Both legs of a 300 mm toy robot swing on one rod through its gearbox. Design the rod; positions are in mm from the robot's middle, the same to both sides.

- The gearbox walls grip it from 8 to 11, in bores of 4.96.
- Each leg has a moulded hub from 11.3 outward. Its bore is 5.15 as far as 14.7, then tapers with the mould's draft from 5.1 to 4.65 at a blind end, 36.3 out.
- The legs swing ±7° about once a second and should not wobble.
- Worst load: a child pushes a foot sideways with 50 N, 141 below the rod. It must not stay bent.
- It is pushed in from one side.
- 100,000 a year; indoors, handled by children, no rust.

The sideways push decides the steel. It puts 50 N × 141 mm = 7 N·m on the rod at the gearbox wall, which is 575 MPa in 5 mm. Soft wire would stay bent, so the rod is boron bolt steel, hardened and tempered, and nickel plated against rust.

A straight rod would fit the tapered hub at one end only. This one is 5 mm as far as 14.5 mm from the middle and 4.5 mm beyond, so it fits closely at the hub's mouth and again at its blind end, and the leg is guided over the full length.

The step costs strength. The hub's far end presses with about 294 N, 20.5 mm beyond the step, which gives some 670 MPa there. Bolt steel of class 8.8 yields at 640 MPa and could stay bent, so the rod must be tempered to class 10.9, which yields at 940 MPa. A 0.5 mm cone eases the change of section.

Length is 72 mm, 0.3 mm short of each blind end. Wire reduced at both ends in the heading machine gives this shape without turning, and 0.5 mm chamfers lead it in.

CAD program (build123d, mm):

```python
"""Hip rod."""

from build123d import *

HIP_ROD = 5
HIP_ROD_L = 72
HIP_ROD_END, HIP_ROD_STEP = 4.5, 14.5  # the hip rod is stepped, so that a drafted bore fits it at both ends of each leg's hub


def flipped(points):
    return [(x, -y, *r) for x, y, *r in points]


def hip_rod_profile():
    """Points (radius, z) from one end of its axis to the other."""
    end, edge = HIP_ROD_L / 2, 0.1 * HIP_ROD
    half = [(HIP_ROD / 2, HIP_ROD_STEP), (HIP_ROD_END / 2, HIP_ROD_STEP + edge), (HIP_ROD_END / 2, end - edge), (HIP_ROD_END / 2 - edge, end), (0, end)]
    return [*flipped(half)[::-1], *half]


profile = hip_rod_profile()

with BuildPart() as part:
    with BuildSketch(Plane.XZ):
        Polygon(*profile, align=None)
    revolve(axis=Axis.Z)

result = part.part
```
